At the tail of a robot joint, a cable tube of 14.7 mm outside and 13 mm bore turns at up to 30 rpm; this hub lengthens it into its last bearing and carries the magnet ring for the output angle. Measured from the tube's end, the ring (16.4 × 29 × 1.2 mm) must have its rear face 0.9 mm ahead, a spinning recess 30 mm across has its floor 3.3 ahead, a circuit board with a 17 mm hole fills 0.4 to 2.0 behind, and the bearing, 15 × 21 × 4, lies 2.4 to 6.4 behind, with the body's back face at 7.6. The load is negligible, but the hub has to come off the tube whenever the gear is serviced, and the board must slide off over it; 1,000 a year.

I keep the tube's 13 mm bore right through, so cables meet no step. The hub is turned from 6061-T6: journal, magnet seat and bore in one chucking, so that the ring runs true to the bearing, and the tube's socket in a second.

A 14.73 mm socket takes 2.9 mm of the tube and is bonded with a weak retaining compound. For removal there is a groove 0.8 mm wide and 15 mm across, which a puller can reach once the board is off.

The sleeve is 16.35 mm across. It fits the magnet ring and passes the board's hole with 0.3 mm all round. A 26 mm disc, 0.8 mm thick, backs the ring and stays 0.4 mm from the spinning recess. The 14.985 mm journal slides into the bearing, and its shoulder stops 0.3 mm short, so the bearing is never loaded endways.

The part in build123d (millimetres):

```python
"""Output encoder hub. Carries the cable tube on to the tail bearing.

The part's z = 0 is the journal's free end, 7.3 behind the tube's end, and z runs ahead.
The Z_ constants count from the body's back face, 0.3 further behind.
"""

from build123d import *

BORE_D = 13
EDGE, LEAD = 0.2, 0.3  # a broken edge; the lead-in of a seat or spigot
FIT = 0.03
BOND = 0.05
SLIP = 0.015
TUBE_D, Z_TUBE = 14.7, 7.6  # the cable tube and its end
TAIL_BEARING = (15, 21, 4)
Z_TAIL_BEARING = 1.2
OUTPUT_RING = (16.4, 29, 1.2)
Z_RING = 8.5
Z_RING_SEAT = Z_RING + OUTPUT_RING[2]
SLEEVE_D, OUTPUT_DISC_D, OUTPUT_DISC_T, Z_OUTPUT_HUB, TAIL_FLOAT = OUTPUT_RING[0] - BOND, 26, 0.8, 0.3, 0.3
PULLER_D, PULLER_W, PULLER_COLLAR = 15, 0.8, 0.5  # a groove for a puller's claws


def top(z):
    """A face at that height that looks up."""
    return Plane.XY.offset(z)


def corners(profile):
    """The points (r, z) of a turned profile, whose rows are (diameter, z) or (diameter, z, chamfer)."""
    points, out = [Vector(row[0] / 2, row[1]) for row in profile], []
    for k, (row, p) in enumerate(zip(profile, points)):
        beside = (points[k - 1], points[(k + 1) % len(points)])
        out.append([p + (q - p).normalized() * row[2] for q in beside] if len(row) > 2 else [p])
    return [[(p.X, p.Y) for p in corner] for corner in out]


def section(profile):
    with BuildSketch(Plane.XZ) as half:
        with BuildLine():
            Polyline(*[p for corner in corners(profile) for p in corner], close=True)
        make_face()
    return half.sketch


TAIL_TOP = Z_TAIL_BEARING + TAIL_BEARING[2]
HUB_SHOULDER, HUB_TUBE_END, HUB_RING_SEAT = (z - Z_OUTPUT_HUB for z in (TAIL_TOP + TAIL_FLOAT, Z_TUBE, Z_RING_SEAT))
OUTPUT_HUB_H, PULLER_GROOVE = HUB_RING_SEAT + OUTPUT_DISC_T, HUB_SHOULDER + PULLER_COLLAR
OUTPUT_HUB = {
    "journal": (TAIL_BEARING[0] - SLIP, 0, LEAD), "journal root": (TAIL_BEARING[0] - SLIP, HUB_SHOULDER),
    "sleeve": (SLEEVE_D, HUB_SHOULDER, EDGE), "sleeve root": (SLEEVE_D, HUB_RING_SEAT),
    "rim low": (OUTPUT_DISC_D, HUB_RING_SEAT, 0.1), "rim top": (OUTPUT_DISC_D, OUTPUT_HUB_H, 0.1),
    "socket mouth": (TUBE_D + FIT, OUTPUT_HUB_H, LEAD), "socket floor": (TUBE_D + FIT, HUB_TUBE_END),
    "bore top": (BORE_D, HUB_TUBE_END, 0.1), "bore low": (BORE_D, 0, LEAD)}

with BuildPart() as hub:
    revolve(section([*OUTPUT_HUB.values()]), Axis.Z)
    with BuildSketch(top(PULLER_GROOVE)):
        Circle(SLEEVE_D)
        Circle(PULLER_D / 2, mode=Mode.SUBTRACT)
    extrude(amount=PULLER_W, mode=Mode.SUBTRACT)

result = hub.part
```
